- The job: take torque from a gearbox to a driven wheel of a patrol robot, and carry that wheel overhung.
- Positions run from the suspension arm's inner face, outward positive.
- Gearbox: hollow output, 18 mm bore with a 6 mm keyway, from −4 to −51 mm.
- Two 6204 bearings (20 mm bore) at 3 to 17 and 25 to 39 mm. Their inner rings turn with the axle. A 1.2 mm circlip for 20 mm shafts fits just inboard of the first.
- Lip seal for a 25 mm shaft at 41 to 46 mm.
- Wheel hub: 20 mm bore with a 6 mm keyway, from 78 to 122 mm, held by a washer and an M8 screw.
- Loads: 810 N upward and 267 N forward at the wheel's plane, 118 mm out, and 40 N m of torque.
- Rain and road spray outboard of the seal.
- 400 a year.

Bending at the outer bearing decides the steel: 810 N × 86 mm = 70 N m, or 89 MPa in 20 mm, and 103 MPa with the forward pull and the torque. It reverses with every turn of the wheel, so I turn the axle from 42CrMo4 and plate it with zinc. From −1 to 46 mm it is masked and stays bare: 8 µm of zinc would make the journals 16 µm thicker and the press too heavy, and the seal's lip would wear it through. The model doesn't have this mask yet: it still gives the whole axle a zinc finish.

The journals are 20.006 mm, a light press for rings that turn. Between bearings and hub the shaft grows to 25 mm. One end of that collar stops the outer bearing, its surface carries the seal, and its other end stops the hub. A groove 19 mm across takes the circlip.

The corner between the outer journal and the collar has a radius of 0.6 mm. Both pulls together bend the axle there with 853 N × 79 mm = 67 N m, or 86 MPa, and a sharp corner would about triple that, to 260 MPa. The radius clears the bearing's 1 mm chamfer and holds the peak to 2.4 times, or about 200 MPa.

Each end has a keyseat 6 × 36 mm, 3.5 deep. At 40 N m the key presses with 59 MPa in the gearbox and 53 MPa in the hub. The outer end stops at 121.5 mm, half a millimetre inside the hub, so the washer clamps the hub and not the axle. An M8 thread 20 mm deep takes its screw.

CAD program (FreeCAD, mm):

```python
"""Front axle."""

from math import cos, radians

import FreeCAD as App
import Part
from FreeCAD import Vector

FRONT_X = 256  # half track
ARM_X = 138
BEARINGS = {"6204": (20, 28.6, 47, 14)}  # bore, inner ring, outside, width
AXLE_D, AXLE_SHOULDER, AXLE_STUB, AXLE_BEARINGS = 20, 25, 18, (3, 25)
HUB_L = 38
HUB_PILOT = (36, 6)
RIM_T = 2
PITCH = {8: 1.25}
Z = Vector(0, 0, 1)


def tapped_hole(piece, top, d, depth):
    """A blind thread under a face, with the tap drill three pitches deeper."""
    drill = round(d - PITCH[d], 2)
    piece = piece.cut(Part.makeCylinder(d / 2, depth, Vector(0, 0, top), -Z))
    return piece.cut(Part.makeCylinder(drill / 2, depth + 3 * PITCH[d], Vector(0, 0, top), -Z))


def stepped(start, *steps, lead=0.5):
    """The outline of a turned piece from (diameter, end) steps, with a lead-in at both ends."""
    points = [p for (d, z), z0 in zip(steps, [start, *(s[1] for s in steps)]) for p in ((d / 2, z0), (d / 2, z))]
    (r0, z0), (r1, z1) = points[0], points[-1]
    return [(r0 - lead, z0), (r0, z0 + lead), *points[1:-1], (r1, z1 - lead), (r1 - lead, z1)]


KEY_GRIP, JOURNAL_GRIP = 0.02, 0.006  # keyseats DIN 6885 P9, bearing journals k5


def keyseat(z, width, length, depth, shaft):
    x, r = shaft / 2, (width - KEY_GRIP) / 2
    low, high = z - length / 2 + r, z + length / 2 - r
    a, b = Vector(x, -r, low), Vector(x, r, low)
    c, d = Vector(x, r, high), Vector(x, -r, high)
    slot = Part.Wire([
        Part.Arc(a, Vector(x, 0, low - r), b).toShape(),
        Part.LineSegment(b, c).toShape(),
        Part.Arc(c, Vector(x, 0, high + r), d).toShape(),
        Part.LineSegment(d, a).toShape(),
    ])
    return Part.Face(slot).extrude(Vector(-depth, 0, 0))


BEARING_END = AXLE_BEARINGS[1] + BEARINGS["6204"][3]
HUB_AT = FRONT_X - RIM_T - HUB_L - ARM_X
CLIP_GROOVE, STUB_END = (19, 1.7, 3), -50  # DIN 471 groove
AXLE_FILLET = 0.6  # between outer journal and collar, under the bearing's 1 mm chamfer
AXLE_KEY, KEY_AT = (6, 36, 3.5), 21.5  # DIN 6885: width, length, depth in the shaft; 40 N m press 59 MPa in the gearbox and 53 in the hub
AXLE_END = HUB_AT + HUB_L + HUB_PILOT[1] - 0.5


def axle_profile():
    groove, near, far = CLIP_GROOVE
    journal = AXLE_D + JOURNAL_GRIP
    line = stepped(
        STUB_END,
        (AXLE_STUB - 0.02, -1),
        (journal, near),
        (groove, far),
        (journal, BEARING_END),
        (AXLE_SHOULDER, HUB_AT),
        (AXLE_D - 0.02, AXLE_END),
    )
    corner = line.index((journal / 2, BEARING_END))
    r, z = line[corner]
    inset = AXLE_FILLET * (1 - cos(radians(45)))
    arc_start = Vector(r, 0, z - AXLE_FILLET)
    arc_end = Vector(r + AXLE_FILLET, 0, z)
    fillet = Part.Arc(arc_start, Vector(r + inset, 0, z - inset), arc_end).toShape()

    points = [Vector(u, 0, v) for u, v in line]
    axis = [Vector(0, 0, AXLE_END), Vector(0, 0, STUB_END)]
    rest = Part.makePolygon([arc_end, *points[corner + 1:], *axis, *points[:corner], arc_start])
    return Part.Face(Part.Wire([fillet, *rest.Edges]))


def make_front_axle():
    piece = axle_profile().revolve(Vector(0, 0, 0), Z, 360)
    piece = tapped_hole(piece, AXLE_END, 8, 20)
    piece = piece.cut(keyseat(HUB_AT + KEY_AT, *AXLE_KEY, AXLE_D))
    return piece.cut(keyseat(STUB_END + KEY_AT, *AXLE_KEY, AXLE_STUB))


result = make_front_axle()
Part.show(result)
```
